In a toy car that children assemble by hand, a 70 mm half-axle carries drive from the gearbox to one rear wheel; 80,000 are needed a year. Measured from its inner end, it sits from 0 to 6 in the gearbox's socket and from 64 to 70 in the wheel's, both with eight grooves 1.8 wide at 45°, 7.6 across the floors but 7.41 on two opposite pairs that stand 45° apart, round a 6.2 bore, with snap rings 0.1 high at 2.5 and 67. It turns in the holes of two 10 mm thick ABS rods centred at 11.5 and 41.5, each 8.04 at its mouths and 7.87 at its middle and at two inner rings 2.5 to either side of that, while the wheel puts on up to 18 N at 58.5 and a held wheel up to 0.18 N m.

A cross of two ribs, 7.5 over the tips and 1.7 thick, fits the eight grooves in steps of 45°. Only two opposite tips are gripped, 0.09 tight, so a child can still push it home. Shallow grooves at 2.5 and 67 catch the rings.

Rib tips alone would scrape round in the rods' holes. So a round collar, 7.65 across and 3 long, runs in the middle of each hole with about 0.2 of play. It is short enough to stay clear of the rings.

Beside the outer collar, 18 N x 15.5 mm bends the cross with about 17 MPa. A held wheel twists it with about 14 MPa. PA6 stands both, is tough and runs well on ABS.

It is injection moulded and parted lengthwise through one pair of ribs, so the whole length comes out without a long core.

The model, in FreeCAD:

```python
"""Rear axle."""

import FreeCAD as App
import Part
from FreeCAD import Vector

PITCH = 10
RING_AT, RING_RAMP, GROOVE_FLAT = 2.5, 0.5, 0.3  # a ring in each peg hole, this far from its mouth, sits in a groove of the peg
AXLE_RING = 0.1  # the ring in a splined hub, which only the axle's ribs pass
LEAD = 0.3  # lead-in chamfers
FRAME_X = 30
HUB_WAIST = -4
AXLE_D = 7.5
AXLE_RIB = 1.7
COLLAR_D, COLLAR_L = 7.65, 3  # a rear axle runs on round collars in the middle of the rods' holes, and its ribs clear the rings
BEARING_X = (FRAME_X - PITCH, FRAME_X + 2 * PITCH)  # the two grey rods that carry each rear axle
REAR_AXLE = 70
REAR_AXLE_X = 8.5
REAR_RIM_X = 79.5


def turned(*profile):
    """A body of revolution about z, from (radius, z) points."""
    points = [Vector(r, 0, z) for r, z in profile]
    face = Part.Face(Part.makePolygon(points + points[:1]))
    body = face.revolve(Vector(0, 0, 0), Vector(0, 0, 1), 360)
    return body.rotated(Vector(0, 0, 0), Vector(0, 0, 1), 45)  # keeps the seam between the ribs


def groove(radius, at, depth):
    """The (radius, z) points of the groove for a hub's ring."""
    start, end = at - GROOVE_FLAT - RING_RAMP, at + GROOVE_FLAT + RING_RAMP
    return [(radius, start), (radius - depth, at - GROOVE_FLAT), (radius - depth, at + GROOVE_FLAT), (radius, end)]


def flipped(points):
    return [(r, -z) for r, z in points[::-1]]


def axle_section(length, rib=AXLE_RIB, diameter=AXLE_D):
    """The crossed ribs, longer than the axle's diameter."""
    a = Part.makeBox(rib, 2 * diameter, length, Vector(-rib / 2, -diameter, 0))
    b = Part.makeBox(2 * diameter, rib, length, Vector(-diameter, -rib / 2, 0))
    return a.fuse(b).removeSplitter()


def axle(length, grooves):
    r = AXLE_D / 2
    profile = [(0, 0), (r - LEAD, 0), (r, LEAD)]
    for at in grooves:
        profile += groove(r, at, AXLE_RING)
    profile += [(r, length - LEAD), (r - LEAD, length), (0, length)]
    return axle_section(length).common(turned(*profile))


r, h = COLLAR_D / 2, COLLAR_L / 2
half = [(0, h), (r - LEAD, h), (r, h - LEAD)]
collar = turned(*half, *flipped(half))
body = axle(REAR_AXLE, [RING_AT, REAR_RIM_X + HUB_WAIST - REAR_AXLE_X])
body = body.multiFuse([collar.translated(Vector(0, 0, x - REAR_AXLE_X)) for x in BEARING_X])

result = body.removeSplitter()
Part.show(result)
```
